This part covers the left drive wheel of a robot vacuum cleaner and carries its sprung drive unit, among dust and hair; with x forward, y left and z up from the floor under the centre of the round tail, it stands on a chassis rim at z 19.6 with screw holes at (53, 100), (5, 127.3) and (−67.3, 88), under a shell at z 69 over the wheel, or z 57.8 where y is less than 87. The wheel, 65 by 18 mm, has its centre at x 12, y 109, z 32.5 and carries up to 13 N; the unit swings down 22° on a 3 mm pin at x −53, z 31, its hub spans y 82.7 to 120.1, its 24.4 mm motor at x −37, z 40 sticks out sideways, and its case must stop at z 50 over the axle. A spring at y 91.5, z 63 pulls the unit's lever with 17 N from a hook at x 33.2, and the lever's 5 mm peg must stop at x −42.9, z 61.4, where it presses a switch held by two 1.9 mm screws at x −32.8, y 107.95 and 114.45; 50,000 a year.

The shell leaves little height, so only the wheel gets a high arch, with 1.5 mm round the tyre. The rest of the roof stays at z 57.3, and spring and lever work on top of it. Moulded ABS with 1.8 mm walls gives box, stops and bosses in one piece.

The spring never lets go. On a bare post 3.2 mm square, its corners rounded by 1.2 mm, it would cause 17 × 5.7 / 4.05 = 24 MPa at the root, too much for ABS over years. A rib fore and aft of the post takes that bending. The drop stop is a block 3.4 mm thick, and a rib leads its blow into the wheel's arch. A short rib under the roof meets the gear case when the wheel is up.

The pin is pressed into both side walls. The motor passes through a notch that is open below; its edges lean by 3°, so that cavity and core can shut there without a slide.

CAD program (FreeCAD, mm):

```python
"""Left wheel housing."""

import math
import FreeCAD as App
import Part
from FreeCAD import Vector

WALL = 2
DRAFT = 0.7
PIN_DRAFT = 0.55
COVE = 0.9
RIB_COVE = 0.6
PILOT = 2.3
BOSS = 6
SWITCH_PILOT = 1.5
SWITCH_BOSS = 4
PIN_GRIP = 0.025
HEIGHT = 75
SEAT = 19.6  # top of the chassis rim that carries the housing
AXLE_X = 12
WHEEL_D = 65
AXLE = (AXLE_X, WHEEL_D / 2)
STAGES = [(0.5, 12, 42), (0.6, 12, 48), (0.6, 12, 48)]  # module, pinion, wheel; from the motor on
SPANS = [m * (a + b) / 2 for m, a, b in STAGES]
MOTOR_U = sum(SPANS)
ARM_Y, ARM_TILT = 98.5, 8.7
PLATE = 1.8
CASE_R = 17.2
PIVOT, PIVOT_D, DROP = (-53, 31), 3, 22
LEVER_TIP, LEVER_PEG = (-55, 63), 5
STOP_Y, STOP_T, STOP_RIB, STOP_RIB_END = (ARM_Y + 0.8, ARM_Y + 4.6), 3.4, 1.6, 1.5  # the drop stop; the rib that backs it, and its height at the wheel's arch
SPRING_Y = 91.5
SPRING_POST_X = 30
SPRING_POST = 3.2
SPRING_D = 5.4
HOUSING, HOUSING_TOP, NOTCH_DRAFT = (-62.3, 48, 80.5, 122.3), 57.3, 3
HOUSING_SCREWS = [(53, 100), (5, 127.3), (-67.3, 88)]
DROP_SWITCH_Y = 111.2
WHEEL_MOTOR = dict(d=24.4)  # 370 size
SWITCH_PITCH = 6.5
SWITCH_PRESSED = 7.65
SIDES = (1, -1)  # left, right


def tan(degrees):
    return math.tan(math.radians(degrees))


def turned(point, degrees, about=(0, 0)):
    c, s, x, y = math.cos(math.radians(degrees)), math.sin(math.radians(degrees)), point[0] - about[0], point[1] - about[1]
    return about[0] + c * x - s * y, about[1] + s * x + c * y


def rect(x0, x1, y0, y1, z, r=0):
    """A level rectangular wire; r rounds its corners."""
    if not r:
        return Part.makePolygon([Vector(x0, y0, z), Vector(x1, y0, z), Vector(x1, y1, z), Vector(x0, y1, z), Vector(x0, y0, z)])
    centres = [Vector(x1 - r, y1 - r, z), Vector(x0 + r, y1 - r, z), Vector(x0 + r, y0 + r, z), Vector(x1 - r, y0 + r, z)]
    edges = []
    for i, centre in enumerate(centres):
        following = centres[(i + 1) % 4]
        angle = 90 * (i + 1)
        edges.append(Part.makeCircle(r, centre, Vector(0, 0, 1), angle - 90, angle))
        if centre.distanceToPoint(following) > 1e-6:
            out = Vector(r * math.cos(math.radians(angle)), r * math.sin(math.radians(angle)), 0)
            edges.append(Part.LineSegment(centre + out, following + out).toShape())
    return Part.Wire(edges)


def drawn(x0, x1, y0, y1, start, end, r=0):
    """A rectangle extruded from start to end, narrowing by the draft; r rounds its corners."""
    x0, x1 = sorted((x0, x1))
    y0, y1 = sorted((y0, y1))
    lean = abs(end - start) * tan(DRAFT)
    foot = rect(x0, x1, y0, y1, start, r)
    top = rect(x0 + lean, x1 - lean, y0 + lean, y1 - lean, end, r - lean if r else 0)
    return Part.makeLoft([foot, top], True, True)


def round_top(solid, z, r):
    return solid.makeFillet(r, [e for e in solid.Edges if abs(e.BoundBox.ZMin - z) < 0.01])


def pin(d, at, start, end, taper=DRAFT):
    """A round pin from start to end that measures d at the start."""
    height = abs(end - start)
    return Part.makeCone(d / 2, d / 2 - height * tan(taper), height, Vector(at[0], at[1], start), Vector(0, 0, math.copysign(1, end - start)))


def rooted(solid, foot, r):
    """A wall or rib that stands on the level foot, with its root rounded into that floor."""
    near = solid.BoundBox
    near.enlarge(1)
    floor = Part.makeBox(near.XLength + 10, near.YLength + 10, 2, Vector(near.XMin - 5, near.YMin - 5, foot - 2))
    joined = floor.fuse(solid).removeSplitter().Solids[0]
    root = [e for e in joined.Edges if e.BoundBox.ZMin > foot - 0.01 and e.BoundBox.ZMax < foot + 0.01 and near.isInside(e.CenterOfMass)]
    return joined.makeFillet(r, root).cut(floor)


def bosses(places, foot, top, d=BOSS):
    """Drafted bosses that measure d at the top."""
    return [pin(d + 2 * abs(top - foot) * tan(DRAFT), at, foot, top) for at in places]


def pilots(places, top, bottom, d=PILOT):
    """Drafted pilot holes with a lead-in."""
    holes = [pin(d, at, top, bottom, PIN_DRAFT) for at in places]
    return holes + [pin(d + 0.8, at, top, top + math.copysign(0.45, bottom - top), 45) for at in places]


MOTOR_AT = (AXLE[0] - MOTOR_U * math.cos(math.radians(ARM_TILT)), AXLE[1] + MOTOR_U * math.sin(math.radians(ARM_TILT)))
PEG_DROPPED = turned(LEVER_TIP, -DROP, PIVOT)
DROP_SWITCH_X = PEG_DROPPED[0] + LEVER_PEG / 2 - 0.05 + SWITCH_PRESSED
DROP_SWITCH_SCREWS = [(DROP_SWITCH_X, DROP_SWITCH_Y + s * SWITCH_PITCH / 2) for s in SIDES]


def motor_notch():
    """Clears the motor, up and dropped; its edges lean, for the steel that shuts there."""
    r, low, high = WHEEL_MOTOR["d"] / 2 + 0.6, SEAT - 1, MOTOR_AT[1] + WHEEL_MOTOR["d"] / 2 + 0.9
    edge = lambda motor, way, z: Vector(motor[0] + way * (r + (motor[1] - z) * tan(NOTCH_DRAFT)), HOUSING[3] - 3, z)
    dropped = turned(MOTOR_AT, -DROP, PIVOT)
    points = [edge(MOTOR_AT, -1, low), edge(dropped, 1, low), edge(dropped, 1, high), edge(MOTOR_AT, -1, high)]
    notch = Part.Face(Part.makePolygon(points + points[:1])).extrude(Vector(0, 5, 0))
    corners = [e for e in notch.Edges if e.BoundBox.YLength > 4 and e.CenterOfMass.z > high - 0.01]
    return notch.makeFillet(9, corners)


def wheel_arch(inset):
    x0, x1, y0, y1 = HOUSING
    tyre = Part.makeCylinder(WHEEL_D / 2 + 3.3 - inset, y1 + 1 - y0, Vector(AXLE[0], y0, AXLE[1]), Vector(0, 1, 0))
    arch = tyre.common(drawn(x0 + inset, x1 - inset, ARM_Y - 1.9 + inset, y1 - inset, SEAT - inset, HEIGHT)).removeSplitter().Solids[0]
    return arch.makeFillet(COVE + PLATE - inset, [e for e in arch.Edges if not isinstance(e.Curve, Part.Line)])


def make_left_housing():
    x0, x1, y0, y1 = HOUSING
    roof = HOUSING_TOP - PLATE
    arch_foot = roof - 2 * COVE
    upper = Part.makeBox(x1 - x0, y1 - y0, HEIGHT - arch_foot, Vector(x0, y0, arch_foot))
    arch_inside = wheel_arch(PLATE)

    p = round_top(drawn(x0, x1, y0, y1, SEAT, HOUSING_TOP, 3.3), HOUSING_TOP, COVE + PLATE)
    p = p.fuse(wheel_arch(0).common(upper)).removeSplitter()
    r = (BOSS + 1.6) / 2
    for x, y in HOUSING_SCREWS:
        x_in, y_in = min(max(x, x0 + 4), x1 - 4), min(y, y1 - 4)
        p = p.fuse(drawn(min(x, x_in) - r, max(x, x_in) + r, min(y, y_in) - r, max(y, y_in) + r, SEAT, SEAT + WALL, r))
    p = p.fuse(bosses(HOUSING_SCREWS, SEAT, SEAT + 9)).removeSplitter()
    p = p.cut(round_top(drawn(x0 + PLATE, x1 - PLATE, y0 + PLATE, y1 - PLATE, SEAT, roof, 1.5), roof, COVE))
    p = p.cut(arch_inside.common(upper)).removeSplitter()
    p = p.cut(pilots(HOUSING_SCREWS, SEAT, SEAT + 9))
    p = p.cut(motor_notch()).removeSplitter()

    # The lever's way through the roof, and its two stops; a rib leads the drop stop's blow into the wheel's arch
    ways = [
        Part.makeBox(xb - xa, yb - ya, PLATE + RIB_COVE, Vector(xa, ya, roof))
        for xa, xb, ya, yb in (
            (x0 + 3.2, PEG_DROPPED[0] - 3, SPRING_Y - 5, DROP_SWITCH_Y - 1.4),
            (x0 + 3.2, MOTOR_AT[0] + 6, ARM_Y - 3.6, ARM_Y + 0.6),
        )
    ]
    stop, stop_top, rib_y, rib_end = PEG_DROPPED[0] + LEVER_PEG / 2 - 0.05, PEG_DROPPED[1] + 2.2, sum(STOP_Y) / 2, AXLE_X - WHEEL_D / 3
    p = p.fuse(rooted(drawn(stop - 0.05, stop + STOP_T, STOP_Y[0], STOP_Y[1], HOUSING_TOP, stop_top), HOUSING_TOP, RIB_COVE)).removeSplitter()
    rib = rooted(drawn(stop + STOP_T / 2, rib_end, rib_y - STOP_RIB / 2, rib_y + STOP_RIB / 2, HOUSING_TOP, stop_top), HOUSING_TOP, RIB_COVE)
    corners = [(stop, HOUSING_TOP), (rib_end, HOUSING_TOP), (rib_end, HOUSING_TOP + STOP_RIB_END), (stop, stop_top), (stop, HOUSING_TOP)]
    slope = Part.Face(Part.makePolygon([Vector(x, STOP_Y[0], z) for x, z in corners])).extrude(Vector(0, STOP_Y[1] - STOP_Y[0], 0))
    p = p.fuse(rib.common(slope).cut(arch_inside)).removeSplitter()
    p = p.cut(ways).removeSplitter()
    case_top = AXLE[1] + CASE_R / math.cos(math.radians(ARM_TILT)) + 0.8 * tan(ARM_TILT)
    p = p.fuse(drawn(AXLE_X - 1.75 / 2, AXLE_X + 1.75 / 2, ARM_Y - 8.6, ARM_Y - 2.6, roof, case_top - 0.03))

    # Spring post with a rib each way, and the switch's bosses
    post_x = SPRING_POST_X + SPRING_POST / 2
    p = p.fuse(drawn(SPRING_POST_X, SPRING_POST_X + SPRING_POST, SPRING_Y - SPRING_POST / 2, SPRING_Y + SPRING_POST / 2, HOUSING_TOP, LEVER_TIP[1] + 3.5, 1.2)).removeSplitter()
    for end, top in ((SPRING_POST_X - 9, LEVER_TIP[1] - SPRING_D / 2 - 0.3), (x1 - 4, LEVER_TIP[1] - 1)):
        p = p.fuse(rooted(drawn(post_x, end, SPRING_Y - 0.8, SPRING_Y + 0.8, HOUSING_TOP, top), HOUSING_TOP, RIB_COVE)).removeSplitter()
    p = p.fuse(bosses(DROP_SWITCH_SCREWS, roof, HOUSING_TOP - 4.3, SWITCH_BOSS)).removeSplitter()
    p = p.cut(pilots(DROP_SWITCH_SCREWS, HOUSING_TOP, HOUSING_TOP - 4.3, SWITCH_PILOT))
    p = p.cut(Part.makeCylinder((PIVOT_D - PIN_GRIP) / 2, y1 - y0 + 2, Vector(PIVOT[0], y0 - 1, PIVOT[1]), Vector(0, 1, 0)))
    return p.removeSplitter()


result = make_left_housing()
Part.show(result)
```
